The white steel side skins of an indoor robot, 1.5 mm thick, have an opening in each upper edge that has to be closed with a sloping face. Take the corner where the skin's outer face meets the deck's underside, at the middle of the opening, as the datum. The slope starts 23 mm below it on the skin and ends 20 mm inboard of it under the deck. It is 250 mm long and must run out to nothing over another 25 mm at each end. The piece is welded in and painted with the skin, and hands brush along it. Two go on each robot, one a side, 600 a year.

The opening wants a flat slope with a triangular run-out at each end. Three separate pieces would leave two more welds to grind on a visible face, so I cut one strip and fold both triangles out of it.

It is DC01 sheet, 1.5 mm like the skin, so the two melt evenly in the weld. The slope is √(20² + 23²) = 30.5 mm wide; I make it 0.2 mm less so that it slips under the deck. Each fold turns 31 degrees, which brings the triangle's point back to the skin at the deck's edge.

The piece is symmetrical end to end, so one pattern serves both sides of the robot. The two long edges are broken by 0.3 mm; the triangles' edges disappear in the weld or under the deck.

The part in CadQuery (millimetres):

```python
"""Bevel. A strip with a triangular facet folded at each end; x along the body, z up the slope, the outside toward +y.

The origin is the middle of the slope's lower edge on the outside, 23 below the brief's datum.
"""

import math

import cadquery as cq

SKIN = 1.5  # skirt, slot liner and mast; also their inside bend radius
SEAM = 0.2
EDGE_BREAK = 0.3  # brushed onto the cut edges of the large sheets that a hand meets
BEVEL_L = 250
BEVEL_RUN = 25
BEVEL_IN = 20
BEVEL_H = 23
SIDES = (1, -1)  # left, right

slope, half = math.hypot(BEVEL_IN, BEVEL_H), BEVEL_L / 2
rise = slope - SEAM
tip = cq.Vector(half + BEVEL_RUN, BEVEL_IN * BEVEL_H / slope, BEVEL_H**2 / slope - SEAM)  # the facet's point, at the deck's edge

fold = math.atan2(tip.y, BEVEL_RUN)
facet_l = math.hypot(BEVEL_RUN, tip.y)
back_x = half + SKIN * math.tan(fold / 2)
end_x, end_y = tip.x + SKIN * math.sin(fold), tip.y - SKIN * math.cos(fold)

bevel = (
    cq.Workplane("XY")
    .polyline(
        [
            (tip.x, tip.y),
            (half, 0),
            (-half, 0),
            (-tip.x, tip.y),
            (-end_x, end_y),
            (-back_x, -SKIN),
            (back_x, -SKIN),
            (end_x, end_y),
        ]
    )
    .close()
    .extrude(rise)
)
bevel = bevel.edges("|Z").edges(">>Y[1]").fillet(SKIN)  # inside of the bends
bevel = bevel.edges("|Z").edges("<Y").fillet(2 * SKIN)  # outside of the bends

for s in SIDES:
    facet = cq.Plane(origin=(s * half, 0, 0), xDir=(s * BEVEL_RUN, tip.y, 0), normal=(tip.y, -s * BEVEL_RUN, 0))
    for z in (0, rise):
        waste = (
            cq.Workplane(facet)
            .polyline([(0.8, z), (facet_l, tip.z), (facet_l + 1, tip.z), (facet_l + 1, z)])
            .close()
            .extrude(2 * SKIN, both=True)
        )
        bevel = bevel.cut(waste)

# the facets' edges lie in the weld or under the deck
bevel = bevel.edges("|X").chamfer(EDGE_BREAK)

result = bevel
```
